- Gives a gauge's pointer its resting place at zero. It also props the dial away from its centre and keeps it from turning.
- Heights are from the front face of the brass plate that carries the part.
- Plate: 1 mm thick, with a 2.6 mm hole 32.5 mm from the pointer's axis. Behind it, 3 mm are free.
- Dial: 0.6 mm aluminium, its back at height 2.4 mm, with a 2.6 mm hole in line with the plate's. The dial has to lift off for service.
- Pointer: between heights 6.1 and 6.6 mm. At rest its edge must stand 1.2 mm from the hole's axis.
- Glass at 8.5 mm.
- Load: the hairspring's 0.14 N·mm at rest, or 0.14 / 32.5 = 0.004 N on the part. It must stay fast on a shaking pipe.
- Dry, -60 to +60 °C.
- Yearly need: 50,000.

The load is next to nothing, so position and height decide the shape. One stepped pin does all three jobs.

- **Stop:** the front length is 2.4 mm in diameter, which puts its flank 1.2 mm from the axis, where the pointer's edge must rest. It ends at 7.2 mm, so the pointer meets straight flank below the 0.2 mm rounded end. The glass is still 1.3 mm away.
- **Key:** the same diameter passes through the dial's 2.6 mm hole with 0.1 mm of play all round. At 32.5 mm radius that is under 0.2° of turn either way, and the dial still lifts off.
- **Prop:** a 4 mm shoulder, 2.4 mm tall, carries the dial's back.

A 2.5 mm tenon goes through the plate and is staked to a 3.3 mm head behind it. This can't shake loose as a screw might, and takes only 0.4 mm of the room there.

The widest step is 4 mm, so the pin is cold headed from 4 mm wire with almost no waste. C260 brass is soft enough to extrude and to stake.

CAD program (OpenSCAD, mm):

```openscad
// Stop pin. It stands on the front plate, props the dial and keys it against turning.
// The pin's z = 0 is the plate's back face, so each z in its outline is 1 mm more than the height from the front face.
// PAD_Z, COLUMN_Z, FRONT_Z, DIAL_Z and WINDOW_Z are measured from the back of the gauge's case instead.

$fn = 96;

BEZEL_T = 0.5;
DEPTH = 35.5;
WINDOW_T = 2;
CUSHION_FITTED = 1;
DIAL_T = 0.6;
DISH = 4.5;
DIAL_ROOM = 1;
STOP_D = 2.4;
STOP_H = 4.2;
PAD_Z = 13.5;
PLATE_T = 1;
PLATE_GAP = 8;
COLUMN_D = 4;
TENON_D = 2.5;
STAKE_LIP = 0.8;
STAKE_T = 0.4;
BREAK = 0.2;
WINDOW_Z = DEPTH - BEZEL_T - CUSHION_FITTED - WINDOW_T;
DIAL_Z = WINDOW_Z - DIAL_ROOM - DIAL_T - DISH;
COLUMN_Z = PAD_Z + PLATE_T;
FRONT_Z = COLUMN_Z + PLATE_GAP;
DIAL_GAP = DIAL_Z - FRONT_Z - PLATE_T;

SHOULDER_Z = PLATE_T + DIAL_GAP;
TOP_Z = SHOULDER_Z + DIAL_T + STOP_H;

module stop_pin() {
    rotate_extrude()
        polygon([
            [0, -STAKE_T],
            // staked tenon
            [(TENON_D + STAKE_LIP) / 2, -STAKE_T],
            [(TENON_D + STAKE_LIP) / 2, 0],
            [TENON_D / 2, 0],
            [TENON_D / 2, PLATE_T],
            // column
            [COLUMN_D / 2, PLATE_T],
            [COLUMN_D / 2, SHOULDER_Z],
            // stop, with a rounded end
            [STOP_D / 2, SHOULDER_Z],
            for (a = [0 : 5 : 90])
                [STOP_D / 2 - BREAK + BREAK * cos(a), TOP_Z - BREAK + BREAK * sin(a)],
            [0, TOP_Z]
        ]);
}

stop_pin();
```
